This housing of a turbomolecular vacuum pump slides into an instrument's 158 H8 bore and seals there twice, opening to one chamber at its end and another at its side; measured inward from the instrument's face, the bore's end shoulder (130 mm opening) is at 170.15 mm, the side opening (95 wide, 40 high) is centred at 85.5, and six M6 bolts sit on a 175 mm circle, one of them 37.5° anticlockwise from the side opening's middle as seen from the bore's end. A base enters from outside with a 137.9 mm spigot up to 19 mm (its 3 mm O-ring, at −1 to 3, seals in this housing's bore), a 154 mm flange with its top at −6 and twelve M4 screws on 146 mm; on it stands a stator stack 137.9 mm across up to 35.2, 135.9 up to 107.8 and 123.9 up to 137, to be stopped 0.1 mm above its first step and pressed by a 123 × 113 wave spring, 2.5 high. Blades 110 mm across spin up to 141.6, a seizure twists the joint with 2.4 kNm, and one fitter lifts the pump; 1,000 a year.

All but the window, the screw holes and the seats for the bolts' heads is round about one axis, so it is turned from heavy 6061-T6 tube; steel would nearly triple its 2.1 kg. The 187 × 12 mm flange takes the bolts, with three M6 threads between them to jack the pump out.

A 157.95 mm collar carries a 3.5 mm O-ring, squeezed 24% in the bore. Past it the sleeve drops to 150 mm and slides in freely. The end face holds a 4 mm O-ring in a 2.85 mm groove; with 0.15 mm left to the shoulder it is squeezed 25%.

Inside, the bore steps from 138 to 136 to 124 mm with the stack. The first step, at 35.3 mm, is the stop; a shoulder at 139.5 mm seats the spring. From there a 112 mm bore clears the blades by 1 mm and flares to 129 mm at the mouth.

The window is milled 38 mm high over 76°, with 5 mm corners. The M4 threads are blind, so they can't leak.

The part in CadQuery (millimetres):

```python
"""Envelope. Its z runs inward from the flange's outer face, 12 outside the instrument's face; the window faces +x.

FLANGE_Z, STACK_Z, DRAG_TOP, LOWER_STATOR_Z, CAGE_Z and STACK_TOP count from the pump's floor, 58 further out.
"""

import cadquery as cq

EDGE = 0.5
LEAD_IN = 0.3
G_EIGHTH = 9.728  # G1/8 pipe thread, ISO 228
PITCH = {3: 0.5, 4: 0.7, 5: 0.8, 6: 1, 8: 1, G_EIGHTH: 0.907, 14: 1}
CLEAR = {3: 3.4, 4: 4.5, 6: 6.6}
M4_DEPTH = 10
DRILL_POINT = 0.18
GLAND = 1.35
COLLAR_RING = (150, 3.5)  # bore, cord
INLET_RING = (130, 4)
COLLAR_GROOVE_R = 76.35
INLET_GROOVE_R = 66.3
FLANGE_Z = 58  # above the floor
FLANGE_R, FLANGE_T = 93.5, 12
BOLT_R, BOLTS, BOLT_AT = 87.5, 6, 37.5
JACKS, JACK_AT = 3, BOLT_AT + 50
NOTCH_W, NOTCH_H = 13, 2
COLLAR_R, COLLAR_H, COLLAR_GROOVE_Z = 157.95 / 2, 29.5, 16  # slides into the instrument's bore
FOOT_RELIEF = (0.4, 1.5)
SLEEVE_R, WAIST_R, CROWN_R = 75, 74.6, 73.8
WAIST_Z, CROWN_Z, ENVELOPE_H = 61, 138, 182
WINDOW_Z, WINDOW_H, WINDOW_ARC, WINDOW_CORNER = 78.5, 38, 76, 5
LOWER_BORE_R = 68
DRAG_BORE_R, UPPER_BORE_R = 69, 62
MOUTH_R, MOUTH_H, INLET_GROOVE_H = 64.5, 23, 2.85  # inlet cone and its seal
LUG_R = 77
LUG_T = 6
LUG_SCREW_R = 73
LUG_SCREWS = 12
LUG_SCREW_AT = 5
STACK_Z = 89
LOWER_TIP_R, UPPER_TIP_R, TIP_GAP = 61.5, 55, 1
LOWER_WALL_R, UPPER_WALL_R = LOWER_TIP_R + TIP_GAP, UPPER_TIP_R + TIP_GAP
DRAG_STAGES = 2
DRAG_PITCH = 9
SHEET = 0.61
STAGES, FOOT_SPACER_H, LOWER_SPACER_H, UPPER_SPACER_H, STACK_SPRING_H = 3, 4.2, 7.2, 8.5, 2.5
REBATE_H = 1.8
STOP_GAP = 0.1  # a shoulder of the envelope stops the drag stators when gas rushes in from below
CAGE_H = 52.2
LOWER_PITCH, UPPER_PITCH = LOWER_SPACER_H + SHEET, UPPER_SPACER_H + SHEET
DRAG_TOP = STACK_Z + DRAG_STAGES * DRAG_PITCH
LOWER_STATOR_Z = [DRAG_TOP + FOOT_SPACER_H + i * LOWER_PITCH for i in range(STAGES)]
CAGE_Z, CAGE_SHOULDER = LOWER_STATOR_Z[-1] + SHEET, CAGE_H - REBATE_H
STACK_TOP = CAGE_Z + CAGE_H + STAGES * UPPER_PITCH
SEAM_BEHIND = 99


def turned(profile, arc=360):
    """The solid that an (r, z) outline sweeps about the z axis."""
    return cq.Workplane("XZ").polyline(profile).close().revolve(arc, (0, 0, 0), (0, 1, 0))


def ring(inner, outer, z, height, arc=360):
    return turned([(inner, z), (outer, z), (outer, z + height), (inner, z + height)], arc)


def drill_depth(m, depth):
    return depth + 3 * PITCH[m]


def tapped(m, depth):
    """A blind tapped hole below z = 0, with its tap drill's point."""
    core, end = (m - PITCH[m]) / 2, drill_depth(m, depth)
    return turned([(0, 0), (m / 2, 0), (m / 2, -depth), (core, -depth), (core, -end), (0, -end - 2 * DRILL_POINT * core)])


ENVELOPE_OUTSIDE = [
    (FLANGE_R - EDGE, 0), (FLANGE_R, EDGE), (FLANGE_R, FLANGE_T - EDGE), (FLANGE_R - EDGE, FLANGE_T),
    (COLLAR_R, FLANGE_T), (COLLAR_R, COLLAR_H - EDGE), (COLLAR_R - EDGE, COLLAR_H), (SLEEVE_R, COLLAR_H),
    (SLEEVE_R, WAIST_Z), (WAIST_R, WAIST_Z + SLEEVE_R - WAIST_R), (WAIST_R, CROWN_Z), (CROWN_R, CROWN_Z + WAIST_R - CROWN_R),
    (CROWN_R, ENVELOPE_H - 1), (CROWN_R - EDGE, ENVELOPE_H)]
BORE_STEP_Z, SHOULDER_Z = CAGE_Z + CAGE_SHOULDER + 0.8 - FLANGE_Z, STACK_TOP + STACK_SPRING_H - FLANGE_Z
STOP_Z = DRAG_TOP - REBATE_H + STOP_GAP - FLANGE_Z
ENVELOPE_BORE = [
    (LUG_R + EDGE, 0), (LUG_R + EDGE, LUG_T), (DRAG_BORE_R + 1, LUG_T), (DRAG_BORE_R, LUG_T + 3),
    (DRAG_BORE_R, STOP_Z), (LOWER_BORE_R + LEAD_IN, STOP_Z), (LOWER_BORE_R, STOP_Z + 1),
    (LOWER_BORE_R, BORE_STEP_Z), (UPPER_BORE_R + 1, BORE_STEP_Z), (UPPER_BORE_R, BORE_STEP_Z + 2),
    (UPPER_BORE_R, SHOULDER_Z), (UPPER_WALL_R, SHOULDER_Z)]
ENVELOPE_MOUTH = [(MOUTH_R, ENVELOPE_H), (UPPER_WALL_R, ENVELOPE_H - MOUTH_H)]

window = (
    ring(LOWER_WALL_R, COLLAR_R, WINDOW_Z, WINDOW_H, WINDOW_ARC)
    .edges("%LINE and #Z").fillet(WINDOW_CORNER)
    .rotate((0, 0, 0), (0, 0, 1), -WINDOW_ARC / 2)
)
envelope = (
    turned(ENVELOPE_OUTSIDE + ENVELOPE_MOUTH + ENVELOPE_BORE[::-1])
    .rotate((0, 0, 0), (0, 0, 1), SEAM_BEHIND)
    .cut(window)
    .cut(ring(COLLAR_GROOVE_R, FLANGE_R, COLLAR_GROOVE_Z, GLAND * COLLAR_RING[1]))
    .cut(ring(INLET_GROOVE_R, INLET_GROOVE_R + GLAND * INLET_RING[1], ENVELOPE_H - INLET_GROOVE_H, INLET_GROOVE_H))
    # the relief at the collar's foot goes into the collar and not into the flange
    .cut(ring(COLLAR_R - FOOT_RELIEF[0], FLANGE_R, FLANGE_T, FOOT_RELIEF[1]))
)

# seats for the heads of the mounting bolts
seats = (
    cq.Workplane("XY")
    .polarArray(BOLT_R + NOTCH_W / 2, BOLT_AT, 360, BOLTS)
    .slot2D(2 * NOTCH_W, NOTCH_W)
    .extrude(NOTCH_H)
)
# M6 mounting bolts, and M6 threads that jack the pump out of its bore
bolts = cq.Workplane("XY").polarArray(BOLT_R, BOLT_AT, 360, BOLTS).circle(CLEAR[6] / 2).extrude(FLANGE_T)
jacks = cq.Workplane("XY").polarArray(BOLT_R, JACK_AT, 360, JACKS).circle(6 / 2).extrude(FLANGE_T)

lug_screw = tapped(4, M4_DEPTH).rotate((0, 0, 0), (1, 0, 0), 180).val()
lug_screws = (
    cq.Workplane("XY", origin=(0, 0, LUG_T))
    .polarArray(LUG_SCREW_R, LUG_SCREW_AT, 360, LUG_SCREWS)
    .eachpoint(lambda loc: lug_screw.moved(loc), True)
)

result = envelope.cut(seats).cut(bolts).cut(jacks).cut(lug_screws)
```
